This ring is the floor under a small pump's open impeller and the hole through which water reaches it. The pump drives a pool-floor robot. Datum: the pump's axis and the tops of three posts on the motor's housing, on which the ring is cemented.

- Posts: at 16.4 mm radius, 120° apart, with bores about 2.7 mm wide at the top and more than 4 mm deep.
- Impeller: 36 mm across; its blades run 3.1 mm above the posts and begin about 11 mm from the axis.
- A shaft-seal boss, 13.8 mm across, stands in the middle, 1.6 mm above the posts.
- Pump plate: 2.5 mm thick, its underside level with the posts' tops, with a 38.3 mm hole. The ring must guide motor and impeller into it, and let them out again for repair.
- Flow: about 70 L/min, from below.
- 60,000 a year.

Standing the ring on the motor's own posts ties the gap under the blades to the motor, not to the plate. At 2.5 mm thick the ring lies flush with the plate and leaves the blades 0.6 mm.

It is 38 mm across. That is 0.15 mm clear of the hole all round, and wider than the impeller, which therefore comes out through the same hole. A bevel on the upper edge finds the hole at assembly.

The eye is 26 mm wide. Round the seal boss this leaves 380 mm², and 70 L/min passes at about 3 m/s. The lower edge is rounded by 1.6 mm so that water turns in smoothly.

Three pegs, 4 mm long and 2.6 mm across at the root, go into the posts with room for cement. They stand just outside the rounded edge.

It is moulded in ABS, which cements well. All of it draws along the axis.

CAD program (build123d, mm):

```python
"""Inlet ring. The floor under an impeller's blades, with a bell mouth; three pegs are cemented into posts on the motor's tower."""

from math import cos, radians, sin
from build123d import *

PLATE_T = 2.5
EYE_D = 26
INLET_RING_D = 38
INLET_POST_R = 16.4
INLET_PEG_D = 2.6
BASE = (Align.CENTER, Align.CENTER, Align.MIN)


def polar(r, angle):
    return r * cos(radians(angle)), r * sin(radians(angle))


INLET_PEGS = [polar(INLET_POST_R, a) for a in (90, 210, 330)]


def rounds(places, z0, z1, d0, d1=None, mode=Mode.ADD):
    """Bosses, pins or holes along Z, d0 across at z0 and d1 at z1."""
    with Locations(*[(x, y, z0) for x, y in places]):
        if d1 is None:
            Cylinder(d0 / 2, z1 - z0, align=BASE, mode=mode)
        else:
            Cone(d0 / 2, d1 / 2, z1 - z0, align=BASE, mode=mode)


eye, rim = EYE_D / 2, INLET_RING_D / 2
with BuildPart() as part:
    with BuildSketch(Plane.XZ) as section:
        Polygon((eye, 0), (rim, 0), (rim, PLATE_T - 0.5), (rim - 0.4, PLATE_T), (eye, PLATE_T), align=None)
        fillet(section.vertices().group_by(Axis.Y)[0].sort_by(Axis.X)[0], 1.6)
    revolve(axis=Axis.Z)
    rounds(INLET_PEGS, -4, 0, INLET_PEG_D - 0.1, INLET_PEG_D)
    chamfer(part.edges().group_by(Axis.Z)[0], 0.3)

result = part.part
```
